A toy robot rolls on powered boots. This is the right boot's outer half. Positions are (behind, up) from a datum on the floor; depths run outward from the seam.

- Knee (5, 111): the thigh turns here ±10° on an 8.6 mm bore lying 8 to 11 mm deep, under 280 N.
- Link pin (−11, 101): 4 mm steel, ending 11.9 mm deep. The link reaches 2 mm past the seam and puts 270 N on this side.
- Gearbox pegs (4.7, 38.2) and (4.7, 71.0): 4 mm across, 3 mm long, from a face 9.2 mm deep. The motor's two leads, each 1 mm thick, rise from the gearbox's top.
- Wheel axle (25, 14): the 28 mm wheel reaches 17 mm deep.
- Toe roller (−38, 6): 12 mm across, 10 mm wide, on a 2 mm pin 24 mm long.
- Shin panel: 10.6 mm wide and 15.5 mm high, centred on the seam in the front wall, its foot at (−18.2, 48.6). Glued in.
- Heel disc (13, 30.5): 34 mm across, 1.8 mm thick, glued on outside with its back 32.7 mm deep, and turned 6° to the rear and 6° up.
- The inner half joins at the seam with four 2.6 mm screws, at the knee, (−52, 7.6), (−13, 72.5) and (36, 50.5). Round each it has a socket 5.6 mm across and 1.2 mm deep. No screw heads outside.
- Drops from 850 mm; 100,000 a year.

One ABS moulding forms shin and foot together, since the boot pivots at the knee and needs no ankle. Walls are 1.5 mm.

The knee trunnion is a boss about 8.4 mm across where the thigh bears. A screw from the inner half runs into its centre, so both halves support it. Three more 2.1 mm screw holes are blind from the seam, which keeps the outside clean.

The link pin's post starts 2.3 mm from the seam, just clear of the link, and, past its flared mouth, holds the pin over 9.0 mm: 270 / (4 × 9.0) = 7.5 MPa. A gusset below it braces the post.

Two sockets take the gearbox's pegs, so no screws are needed to fix the drive in the boot. The sole lies 2 mm above the floor. Its wheel opening runs 18.1 mm deep, 1.1 mm past the wheel, and the roller's opening 5.4 mm. A notched rib above the gearbox holds the motor's leads sideways, so that they don't flex at the solder. The notch is 1.06 mm wide, narrowing to 1.01 mm, so it doesn't grip them against a pull.

CAD program (FreeCAD, mm):

```python
"""Right boot outer. From the brief's datum, x runs behind and y up; the seam is z = 0.
The half is drawn as the left boot's, on +z, and mirrored at the end, so the finished part's depths run to -z."""

import math
import FreeCAD as App
import Part
from FreeCAD import Vector


def span(u0, u1, h0, h1):
    return [(u0, h0), (u1, h0), (u1, h1), (u0, h1)]


def polar(centre, radius, angle):
    return (centre[0] + radius * math.cos(math.radians(angle)), centre[1] + radius * math.sin(math.radians(angle)))


def plane_at(origin, x_dir, z_dir):
    """The placement of a plane with that x direction and normal."""
    x, z = Vector(*x_dir), Vector(*z_dir)
    return App.Placement(Vector(*origin), App.Rotation(x, z.cross(x), z, "ZXY"))


WALL = 1.5
DRAFT = math.tan(math.radians(1.2))  # of the ends of a body
LEAN = math.tan(math.radians(3))  # of the flats beside a seam
LINE, LINE_DEPTH = 0.7, 0.35  # moulded panel lines
FAR = 50  # past every wall
PILOT, PILOT_DEPTH, PIN_DRAFT = 2.1, 20, math.tan(math.radians(0.6))
BOSS, WELL_BOSS, SPIGOT = 5.4, 8.2, 1.2
KNEE_X = 40
BOOT_X = 43
KNEE = (5, 111)
LINK_OFFSET = (-16, -10)  # of the link's two pins from the hip and the knee
LINK_FOOT = (KNEE[0] + LINK_OFFSET[0], KNEE[1] + LINK_OFFSET[1])
LINK_X = 37
LINK_WIDE = 16
LINK_PIN = 4
LINK_PIN_LENGTH = 30
LINK_PIN_X = 24.9
LINK_POST, END_PLAY = 7.6, 0.3
CHEEK, KNEE_DISC = 14, 29
KNEE_MOUTH = CHEEK + 0.4 + KNEE_X - BOOT_X  # the boot's opening for the thigh, from its seam
BOOT = [(2, -63, 43, 34.3, 15, 41, 14, 20), (4, -64.5, 44, 35, 15, 42, 14, 20), (13, -63.5, 44, 33.5, 15, 45, 14, 20), (16, -55, 44, 32.7, 16, 42, 14, 20),
        (27, -35, 43.5, 30, 21.5, 25, 13, 19), (35.5, -19, 43, 27.5, 24, 8, 12, 19), (38, -18.5, 43, 22.5, 13, 10, 10, 17), (44, -19.5, 43, 21.7, 11, 11, 10, 17), (64, -24.5, 44.5, 24, 10, 15, 11, 17),
        (78, -27, 40, 23.3, 11, 15, 11, 16), (95, -29.5, 31, 18.5, 12, 10, 9, 12), (100, -22, 27, 17, 12, 7, 9, 9), (107.5, -16, 22, 15.5, 12, 4, 9, 6)]
BOOT_FORM = dict(edge=2.6, full=0.4, crown=0.01, step=2.2)
INSTEP = [(21, -36, -12, 11, 8, 5, 8, 3), (27.5, -39.5, -12, 12.4, 8.5, 6, 9, 3), (31.5, -36.5, -12, 12.8, 9, 6, 9, 3), (45.5, -18.5, -10, 13.2, 10.7, 3, 10, 3)]
INSTEP_FORM = dict(edge=2, full=0.3, step=2)
BOOT_SCREWS = [(-52, 7.6), (-13, 72.5), (36, 50.5), KNEE]
TOE_LINE, TOE_LINE_HALF = [(-45.3, 23.6), (-43.2, 20)], 5.5  # a short groove across the seam, ahead of the instep
SOLE_LINES = [[(-70, 10.8), (-60.8, 10.8), (-60, 5), (-8, 5)]]
HEEL, HEEL_DRUM, HEEL_DISC, HEEL_FACE, HEEL_TILT, HEEL_YAW = (13, 30.5), 48, 34, 33.5, 6, 6
HEEL_BACK, HEEL_UP = math.tan(math.radians(HEEL_YAW)), math.tan(math.radians(HEEL_TILT))
HEEL_AT = plane_at((*HEEL, HEEL_FACE), (1, 0, -HEEL_BACK), (HEEL_BACK, HEEL_UP, 1))
SHIN_PANEL = [(5.3, 0), (5.3, 13), (3.5, 15.5), (-3.5, 15.5), (-5.3, 13), (-5.3, 0)]
SHIN_PANEL_AT = plane_at((-18.2, 48.6, 0), (0, 0, 1), (-1, -0.25, 0))
MODULE = 0.5
PINION_TEETH = 12
WHEEL_TEETH = 30
GEAR_PITCH, TRAIN_ANGLE = MODULE * (PINION_TEETH + WHEEL_TEETH) / 2 + 0.05, 130
TYRE = 28
TYRE_WIDTH = 6
AXLE = (25, TYRE / 2)
CROWN = polar(AXLE, 3 * GEAR_PITCH, TRAIN_ANGLE)
GEAR_PIN = 2
MOTOR_SHAFT = 9
LEAD_GRIP = 91
MOTOR = (CROWN[0], CROWN[1] + 4.8 + MOTOR_SHAFT)
CASE_OUT = 9.2
CASE_PEGS, CASE_PEG = [CROWN, (MOTOR[0], MOTOR[1] + 19)], 4
WHEEL_V = CASE_OUT + 0.4
ROLLER = (-38, 6)
ROLLER_WIDTH = 10
ROLLER_PIN = 24
SOLE_WINDOWS = [(AXLE[0], 11.8, WHEEL_V + TYRE_WIDTH + 2.5), (ROLLER[0], 6.6, ROLLER_WIDTH / 2 + 0.4)]  # for the wheels and the roller: place, half length, half width


def outline(u0, u1, deep, flat0, bevel0, flat1, bevel1):
    """Corners of half a section: from the seam at u0 up a flat, along a bevel, over the crown and down to the seam at u1."""
    return [(u0, 0), (u0 + LEAN * flat0, flat0), (u0 + bevel0, deep), (u1 - bevel1, deep), (u1 - LEAN * flat1, flat1), (u1, 0)]


def inset(cage, wall):
    """The cage of rows (z, corners) moved inward by a wall."""
    moved = []
    for i, (z, corners) in enumerate(cage):
        sides = []
        for j, (a, b) in enumerate(zip(corners, corners[1:])):
            n = Vector(a[1] - b[1], b[0] - a[0]).normalize()
            reach = lambda c: n.dot(Vector(*c[j]) + Vector(*c[j + 1])) / 2
            slopes = [(reach(cage[k][1]) - reach(corners)) / (cage[k][0] - z) for k in (i - 1, i + 1) if 0 <= k < len(cage)]
            sides.append((n, reach(corners), slopes))
        tilts = [sum(slopes) / sum(math.hypot(1, s) for s in slopes) for _, _, slopes in sides]
        rise = wall if i == 0 else -wall if i == len(cage) - 1 else wall * (max(tilts) + min(tilts)) * 0.7
        lines = [(n, h + min(s * rise - wall * math.hypot(1, s) for s in slopes)) for n, h, slopes in sides]
        lines = [(Vector(0, 1), 0), *lines, (Vector(0, 1), 0)]
        moved.append((z + rise, [((h * m.y - g * n.y) / n.cross(m).z, (g * n.x - h * m.x) / n.cross(m).z) for (n, h), (m, g) in zip(lines, lines[1:])]))
    return moved


def poles(corners, edge, full, crown):
    """Control points of a section: corners rounded over edge, bevels swelled by full (1: elliptic), the crown arched."""
    c = [Vector(*p) for p in corners]
    near = lambda a, b: a + (b - a) * min(edge / (b - a).Length, 0.36)
    arch = lambda p: p + Vector(0, crown * (p.x - c[2].x) * (c[3].x - p.x) / (c[3].x - c[2].x) * 4)

    def bevel(flat, top):
        knee = Vector(flat.x + (top.x - flat.x) * 0.06, top.y - (top.y - flat.y) * 0.06)
        return [near(a, b) * (1 - full) + (a + (knee - a) * 0.5) * full for a, b in ((flat, top), (top, flat))]

    return [c[0], near(c[1], c[0]), c[1], *bevel(c[1], c[2]), c[2], *map(arch, (near(c[2], c[3]), (c[2] + c[3]) * 0.5, near(c[3], c[2]))),
            c[3], *bevel(c[4], c[3])[::-1], c[4], near(c[4], c[5]), c[5]]


def lofted(rows, wall=0, edge=2.5, full=0, crown=0, step=2.6):
    """Half a body on one side of its seam, through rows (height, u0, u1, deep, flat0, bevel0, flat1, bevel1).
    With a wall: the room inside it. The rows are evened to steps and blended, and both ends lean in by the draft."""
    cage = [(z, outline(*sizes)) for z, *sizes in rows]
    if wall:
        cage = inset(cage, wall)
    nets = [[Vector(p.x, p.y, z) for p in poles(corners, max(edge - wall / 2, 1), full, crown)] for z, corners in cage]
    run = [0]
    for a, b in zip(rows, rows[1:]):
        run.append(run[-1] + math.hypot(b[0] - a[0], max(abs(b[1] - a[1]), abs(b[2] - a[2]))))
    count, even = max(round(run[-1] / step), 4), []
    for k in range(count + 1):
        at = run[-1] * k / count
        i = min(sum(r <= at for r in run), len(rows) - 1)
        t = (at - run[i - 1]) / (run[i] - run[i - 1])
        even.append([a + (b - a) * t for a, b in zip(nets[i - 1], nets[i])])
    even = [even[0], *([(a + b * 4 + c) * (1 / 6) for a, b, c in zip(*three)] for three in zip(even, even[1:], even[2:])), even[-1]]
    sections, low, high = [], even[0][0].z, even[-1][0].z
    for net in even:
        tilt = DRAFT * (1 - 2 * (net[0].z - low) / (high - low))
        points = [Vector(p.x, p.z + tilt * p.y, p.y) for p in net]
        curve = Part.BSplineCurve()
        curve.buildFromPolesMultsKnots(points, [4] + [1] * (len(points) - 4) + [4], list(range(len(points) - 2)), False, 3)
        sections.append(Part.Wire([curve.toShape(), Part.makeLine(points[-1], points[0])]))
    return Part.makeLoft(sections, True, False, False, 8)


def grown(points, by):
    """A polygon with its sides moved out."""
    p = [Vector(*q) for q in points]
    turn = math.copysign(1, sum(a.cross(b).z for a, b in zip(p, p[1:] + p[:1])))
    out = [Vector((b - a).y, -(b - a).x).normalize() * turn for a, b in zip(p, p[1:] + p[:1])]
    moved = [c + (m + n) * (by / (1 + m.dot(n))) for c, m, n in zip(p, out[-1:] + out, out)]
    return [(c.x, c.y) for c in moved]


def profile(points, v=0, r=0):
    """A polygon at height v as a wire, its corners rounded by r, or by a corner's own third number."""
    p = [Vector(q[0], q[1], v) for q in points]
    corners = []
    for q, before, c, after in zip(points, p[-1:] + p, p, p[1:] + p[:1]):
        radius = (*q, r)[2]
        if radius:
            a, b = (before - c).normalize(), (after - c).normalize()
            half = a.getAngle(b) / 2
            reach = radius / math.tan(half)
            middle = c + (a + b).normalize() * (radius / math.sin(half) - radius)
            corners.append([c + a * reach, middle, c + b * reach])
        else:
            corners.append([c])
    edges = []
    for corner, following in zip(corners, corners[1:] + corners[:1]):
        if len(corner) == 3:
            edges.append(Part.Arc(*corner).toShape())
        edges.append(Part.makeLine(corner[-1], following[0]))
    return Part.Wire(edges)


def prism(points, v0, v1, lean=0, r=0):
    """A polygon drawn from v0 to v1 along z; its sides lean out by so many degrees."""
    first = profile(points, v0, r)
    if not lean:
        return Part.Face(first).extrude(Vector(0, 0, v1 - v0))
    last = profile(grown(points, (v1 - v0) * math.tan(math.radians(lean))), v1, r)
    return Part.makeLoft([first, last], True, True)


def turned(points, at=(0, 0)):
    """A profile of (radius, height) turned about z."""
    face = Part.Face(profile(points))
    face.rotate(Vector(0, 0, 0), Vector(1, 0, 0), 90)
    solid = face.revolve(Vector(0, 0, 0), Vector(0, 0, 1), 360)
    return solid.rotated(Vector(0, 0, 0), Vector(0, 0, 1), 53).translated(Vector(*at))


def stroke(line, width):
    """The outline of a line of that width."""
    p = [Vector(*q) for q in line]
    out = [Vector((b - a).y, -(b - a).x).normalize() for a, b in zip(p, p[1:])]
    shift = [(m + n) * (width / 2 / (1 + m.dot(n))) for m, n in zip(out[:1] + out, out + out[-1:])]
    corners = [c + s for c, s in zip(p, shift)] + [c - s for c, s in zip(p, shift)][::-1]
    return [(c.x, c.y) for c in corners]


def panel_lines(lines, floor):
    """Cutters for shallow seam lines along the pull, down to the surface floor."""
    return [s for line in lines for s in prism(stroke(line, LINE), -1, FAR).cut(floor).Solids]


def pilot_bosses(spots, d=BOSS):
    """Bosses from the wall to the seam, with tapered holes that the screws cut their threads in."""
    return [turned([(PILOT / 2, 0), (d / 2, 0), (d / 2 + 0.6, FAR), (0, FAR), (0, PILOT_DEPTH), (PILOT / 2 - PIN_DRAFT * PILOT_DEPTH, PILOT_DEPTH)], at) for at in spots]


def spigots(spots):
    return [turned([(PILOT / 2, 0), (BOSS / 2, 0), (BOSS / 2, 0.3 - SPIGOT), (BOSS / 2 - 0.3, -SPIGOT), (PILOT / 2 + 0.15, -SPIGOT)], at) for at in spots]


def sockets(spots, start, pin, d, depth, cored_to, lead=0.15):
    """Posts from the wall to start, each with a seat of that depth for a pin or peg, and a narrower hole on to cored_to."""
    mouth, foot = pin / 2 + 0.02 + PIN_DRAFT * depth, pin / 2 + 0.02
    rest = [(0, cored_to), (foot - 0.4 - PIN_DRAFT * (cored_to - start - depth), cored_to), (foot - 0.4, start + depth)]
    return [turned([(mouth + lead, start), (d / 2, start), (d / 2 + 0.6, FAR), (0, FAR), *rest, (foot, start + depth), (mouth, start + 2 * lead)], at) for at in spots]


def rib(u0, u1, h0, h1, start=0):
    return prism(span(u0, u1, h0, h1), start, FAR, 0.6)


def heel_drum(wall=0):
    r = HEEL_DRUM / 2 - wall
    seam = App.Placement(Vector(*HEEL), App.Rotation())
    rings = [(seam, 0, r + 1.2), (HEEL_AT, -5 - wall / 3, r), (HEEL_AT, -2.4 - wall * 0.8, r - 1.3), (HEEL_AT, -wall * 1.5, r - 5 + wall / 2)]
    wires = []
    for plane, v, radius in rings:
        place = plane * App.Placement(Vector(0, 0, v), App.Rotation(Vector(0, 0, 1), 53))
        wires.append(Part.Wire([Part.makeCircle(radius)]).transformed(place.toMatrix(), True))
    return Part.makeLoft(wires, True, True)


cheek, disc = KNEE_MOUTH, KNEE_DISC / 2
post = END_PLAY + LINK_WIDE / 2 + LINK_X - BOOT_X  # where the link's post starts
pin_end = LINK_PIN_LENGTH / 2 + 0.1 + LINK_PIN_X + LINK_PIN_LENGTH / 2 - BOOT_X

# outer body
floor = lofted(BOOT, LINE_DEPTH, **BOOT_FORM)
skin = lofted(BOOT, **BOOT_FORM)
skin = skin.cut(panel_lines(SOLE_LINES, floor))
skin = skin.cut(prism(stroke(TOE_LINE, 1.2), 0, TOE_LINE_HALF, -1).cut(floor))
skin = skin.fuse(lofted(INSTEP, **INSTEP_FORM)).removeSplitter()
skin = skin.fuse(heel_drum()).removeSplitter()
skin = skin.fuse(turned([(0, 0), (disc + 1.1, 0), (disc - 0.2, cheek + 5, 2.5), (6, cheek + 7, 12), (0, cheek + 7)], KNEE)).removeSplitter()
recess = (HEEL_DISC + 0.7) / 2
recess_mouth = recess + 3.8 * math.tan(math.radians(HEEL_TILT + HEEL_YAW - 1))
skin = skin.cut(turned([(0, -0.8), (recess, -0.8), (recess_mouth, 3), (0, 3)]).transformed(HEEL_AT.toMatrix()))

# room inside it
core = lofted(BOOT, WALL, **BOOT_FORM)
core = core.fuse(lofted(INSTEP, WALL, **INSTEP_FORM)).removeSplitter()
core = core.fuse(heel_drum(WALL)).removeSplitter()
core = core.fuse(prism([(-24, 105.4), (-15, 105.4), (-13.5, 103), (19, 103), (24, 110), (24, 130), (-24, 130)], 0, cheek, -2)).removeSplitter()  # mouth for the thigh
core = core.fuse(turned([(0, cheek - 1), (disc - 1.7, cheek - 1), (disc - 1.9, cheek + 3.5), (6, cheek + 5.2), (0, cheek + 5.2)], KNEE)).removeSplitter()
core = core.fuse([prism(span(y - half, y + half, -2, 7), 0, deep, -3) for y, half, deep in SOLE_WINDOWS]).removeSplitter()
core = core.fuse(prism(grown(SHIN_PANEL, 0.1), -2, 8, r=1).transformed(SHIN_PANEL_AT.toMatrix())).removeSplitter()
core = core.cut(sockets([ROLLER], ROLLER_WIDTH / 2 + 0.4, GEAR_PIN, 5.2, (ROLLER_PIN - ROLLER_WIDTH) / 2, 22) + sockets(CASE_PEGS, CASE_OUT + 0.1, CASE_PEG, 6.8, 4.3, 35))
core = core.cut(sockets([LINK_FOOT], post, LINK_PIN, LINK_POST, pin_end - post, 30, lead=0.3))
core = core.cut([rib(CROWN[0] - 0.6, CROWN[0] + 0.6, CROWN[1] + 2.9, CROWN[1] + 9, CASE_OUT + 1.5),
                 rib(LINK_FOOT[0] - 0.6, LINK_FOOT[0] + 0.6, LINK_FOOT[1] - 13, LINK_FOOT[1] - 3.2, post + 1)])  # gussets under load
core = core.cut(rib(MOTOR[0] - 4, MOTOR[0] + 4, LEAD_GRIP - 0.6, LEAD_GRIP + 0.6))  # its notch holds the motor's leads, so that they don't flex at the solder
core = core.fuse(prism(span(MOTOR[0] - 0.53, MOTOR[0] + 0.53, LEAD_GRIP - 2, LEAD_GRIP + 2), 0, 2.5, -0.6)).removeSplitter()
core = core.cut(pilot_bosses(BOOT_SCREWS[:-1]))
core = core.cut(pilot_bosses([KNEE], WELL_BOSS))

part = skin.cut(core).fuse(spigots(BOOT_SCREWS)).removeSplitter()

result = part.mirror(Vector(0, 0, 0), Vector(0, 0, 1))
Part.show(result)
```
